Dealers show a server rail kit on two short pieces of rack upright. This is one of them; about 100 are needed a year.

Datum: the face toward the rack's opening, at mid-depth and mid-height.

- Three rack units high, 133.35 mm; 76.2 mm deep.
- M5 threads in front and back faces, 7.125 mm from the datum face, at the middle of each 44.45 mm unit and 15.875 mm above and below it.
- Screws are tightened to 3 N m and reach up to 10.1 mm in from either face.
- The rail lies flat on the front face and passes 0.7 mm from the datum face. The bend between has an inside radius of 1.25 mm, which the post must clear.
- The rail brings 110 N down and 33 N m.
- The threads must earth the kit.
- It should be easy to tell from the bright metal kit.

The rail needs only two threaded faces, 76.2 mm apart, and something to join them, so a channel does the job, open toward the rack. At 100 a year I saw it from extruded 6061-T6 and drill and tap it in a jig.

The flanges are 6.35 mm thick, which gives an M5 thread 1.27 diameters. A screw at 3 N m pulls with about 3 kN; over some 75 mm² of thread that is 40 MPa in shear, well within this alloy. The 63.5 mm between the flanges leaves room for the screw ends. The back of the channel is 4.8 mm thick, with 4 mm radii at its roots, and the section is 35 mm wide.

A sharp edge at the opening would touch the rail's bend and hold it about 0.1 mm off the face. I round the tips 1 mm, which clears it. Blue powder coat sets the post apart from the kit, and the threads are masked so that they stay bare for earthing.

The model, in CadQuery:

```python
"""Post. A display length of the rack's upright. Origin: the middle, between the flanges' tips."""

import cadquery as cq

U = 44.45
OPENING, HOLE_SPAN = 450.85, 465.1
HOLE_STEP = 15.875
UNIT_HOLES = (-HOLE_STEP, 0, HOLE_STEP)  # from the middle of a unit
THREAD = 5
POST_UNITS = 3
POST_H = POST_UNITS * U
POST_D, POST_W = 76.2, 35
POST_WEB, POST_ROOT_R, POST_EDGE_R = 4.8, 4, 1
POST_FLANGE = 6.35  # a thread 1.27 diameters long
POST_HOLE_X = (HOLE_SPAN - OPENING) / 2
POST_HOLES = [(n - (POST_UNITS - 1) / 2) * U + z for n in range(POST_UNITS) for z in UNIT_HOLES]

channel = cq.Workplane("XY").box(
    POST_W - POST_WEB, POST_D - 2 * POST_FLANGE, POST_H, centered=(False, True, True)
)
post = (
    cq.Workplane("XY")
    .box(POST_W, POST_D, POST_H, centered=(False, True, True))
    .cut(channel)
    .edges("|Z")
    .edges(">>X[1]")
    .fillet(POST_ROOT_R)
    # the rounded tips clear the bend of the rail's ear
    .edges("|Z")
    .edges("<X or >X")
    .fillet(POST_EDGE_R)
)

# EIA-310 holes, tapped in both flanges
holes = (
    cq.Workplane("XZ")
    .pushPoints([(POST_HOLE_X, z) for z in POST_HOLES])
    .circle(THREAD / 2)
    .extrude(POST_D / 2, both=True)
)

result = post.cut(holes)
```
